A robot car carries its main circuit board above a deck, with leads running between the two. Four of these spacers hold the board up.

- The deck's top and the board's underside are 12 mm apart and parallel.
- From below, an M3 × 6 screw comes through the 1.6 mm deck.
- From above, an M3 stud 6 mm long comes through the 1.6 mm board.
- The spacer is run onto that stud with a nut driver while the part above is held still.
- Each spacer carries 25 N downward when a hand presses on the car.
- Use is indoors, and the joints are undone now and then for repair.
- 40,000 are needed a year.

Screw and stud each reach 6 − 1.6 = 4.4 mm into the spacer, so both ends need an M3 thread a little deeper than that. I tap 5.5 mm from each end. Two blind holes with room for the tap and the drill's point would meet inside 12 mm, so one 2.5 mm hole goes right through. The screw and the stud stay 3.2 mm apart.

Hexagon bar gives the nut driver its flats without any milling. At 5 mm across flats, 1 mm of metal remains outside the thread, and 25 N is under 2 MPa. Free-cutting brass turns and taps quickly, and its threads stand repeated use. The corners are turned off at both ends, and the holes are lightly countersunk so that a screw starts easily.

The model, in CadQuery:

```python
"""Board pillar."""

from math import cos, radians, tan
import cadquery as cq

BOARD_PILLAR_L = 12
PILLAR_AF = 5
M3 = 3
M3_CORE = 2.5
BOARD_TAP_DEPTH = 5.5


def hexagon(length):
    """Hexagon bar from z = 0, with its corners turned off at both ends."""
    inner, outer = PILLAR_AF / 2 - 0.1, PILLAR_AF / 2 + 0.5
    rise = (outer - inner) * tan(radians(30))
    turned = (
        cq.Workplane("XZ")
        .polyline([(0, 0), (inner, 0), (outer, rise), (outer, length - rise), (inner, length), (0, length)])
        .close()
        .revolve(360, (0, 0, 0), (0, 1, 0))
    )
    return cq.Workplane("XY").polygon(6, PILLAR_AF / cos(radians(30))).extrude(length).intersect(turned)


result = (
    hexagon(BOARD_PILLAR_L)
    .faces(">Z").workplane().hole(M3_CORE)
    .faces(">Z").workplane().cskHole(M3, M3 + 2 * 0.15, 90, depth=BOARD_TAP_DEPTH)
    .faces("<Z").workplane().cskHole(M3, M3 + 2 * 0.15, 90, depth=BOARD_TAP_DEPTH)
)
```
